Close the front of a drone's battery box, 60 a year, with a panel that also keeps the box from leaning over sideways. Measured from the middle of the floor's top, with y toward the panel, the box is 148 mm high, up to the underside of the drone's hub plate, whose edge is at y = 150. The outer faces of its sides run from x = ±165 at the floor to ±111 at the top, and their 1.5 mm sheet ends at y = 150. M4 screws come through the sides at y = 139, 35 and 120 mm up the slope. Nuts on the sides' feet reach to y = 124, and the floor reaches to y = 157. There is rain and spray, and no money for a press tool.

The panel is a flat face with a flange at each side, laser cut and bent from 1.5 mm 5052 aluminium. Screwed to both sides at two heights, it holds the box square.

The face lies outside the ends of the sides, with its outer surface at y = 152, so 5 mm of floor stands out beyond it. It stops 0.3 mm short of floor and hub, so it never has to be forced in.

The flanges lie against the inner faces of the sides. They are 22 mm deep and end at y = 130, 6 mm clear of the nuts. They run from 10 to 145 mm up the slope, which keeps them off the bends at the top and foot of the sides. Each has two 5.4 mm holes for press-in M4 nuts, so the screws go in from outside with one tool.

CAD program (CadQuery, mm):

```python
"""Box end. The front panel, with y toward it and z up from the floor's top; its two flanges lie inside the sides."""

import math
import cadquery as cq

BOX_TOP_HALF, BOX_H, BOX_SLOPE, SHEET_T, BEND_R = 111, 148, 20, 1.5, 1.5
BOX_HALF_L = 152
BOX_FLANGE = 22
BOX_FOOT_HALF = BOX_TOP_HALF + BOX_H * math.tan(math.radians(BOX_SLOPE))
END_SCREW_Y, END_SCREW_RUNS, END_FLANGE_RUN = 139, (35, 120), (10, 145)  # up the side from its foot
SIN = lambda degrees: math.sin(math.radians(degrees))
COS = lambda degrees: math.cos(math.radians(degrees))
TAN = lambda degrees: math.tan(math.radians(degrees))

SIDE_OUT = cq.Vector(COS(BOX_SLOPE), 0, SIN(BOX_SLOPE))
CLINCH_HOLE = 5.4                                       # for a self-clinching M4 nut


def on_side(run, y, depth=0.0):
    """A point on the right-hand side panel: so far up from its foot, so deep under its outer face."""
    return cq.Vector(BOX_FOOT_HALF - run * SIN(BOX_SLOPE), y, run * COS(BOX_SLOPE)) - SIDE_OUT * depth


def side_x(z, depth):
    return BOX_FOOT_HALF - z * TAN(BOX_SLOPE) - depth / COS(BOX_SLOPE)


END_GAP = 0.3

t, (low, high), bend = SHEET_T, END_FLANGE_RUN, BEND_R + SHEET_T
face, inner = BOX_HALF_L, SHEET_T + bend
across_side = cq.Plane(origin=on_side(low, 0), xDir=SIDE_OUT, normal=(-SIN(BOX_SLOPE), 0, COS(BOX_SLOPE)))
under_side = cq.Plane(origin=on_side(0, 0, t), xDir=(0, 1, 0), normal=SIDE_OUT)

foot_x, top_x = side_x(END_GAP, inner), side_x(BOX_H - END_GAP, inner)
panel = (
    cq.Workplane("XZ", origin=(0, face, 0))
    .polyline([(-foot_x, END_GAP), (foot_x, END_GAP), (top_x, BOX_H - END_GAP), (-top_x, BOX_H - END_GAP)])
    .close()
    .extrude(t)
)

flange = (
    cq.Workplane(across_side)
    .moveTo(-inner - 1, face)
    .lineTo(-t - bend, face)
    .tangentArcPoint((-t, face - bend), relative=False)
    .lineTo(-t, face - BOX_FLANGE)
    .lineTo(-2 * t, face - BOX_FLANGE)
    .lineTo(-2 * t, face - t - BEND_R)
    .tangentArcPoint((-2 * t - BEND_R, face - t), relative=False)
    .lineTo(-inner - 1, face - t)
    .close()
    .extrude(high - low)
)
holes = (
    cq.Workplane(under_side)
    .pushPoints([(END_SCREW_Y, run) for run in END_SCREW_RUNS])
    .circle(CLINCH_HOLE / 2)
    .extrude(-t)
)
flange = flange.cut(holes)

result = panel.union(flange).union(flange.mirror("YZ"))
```
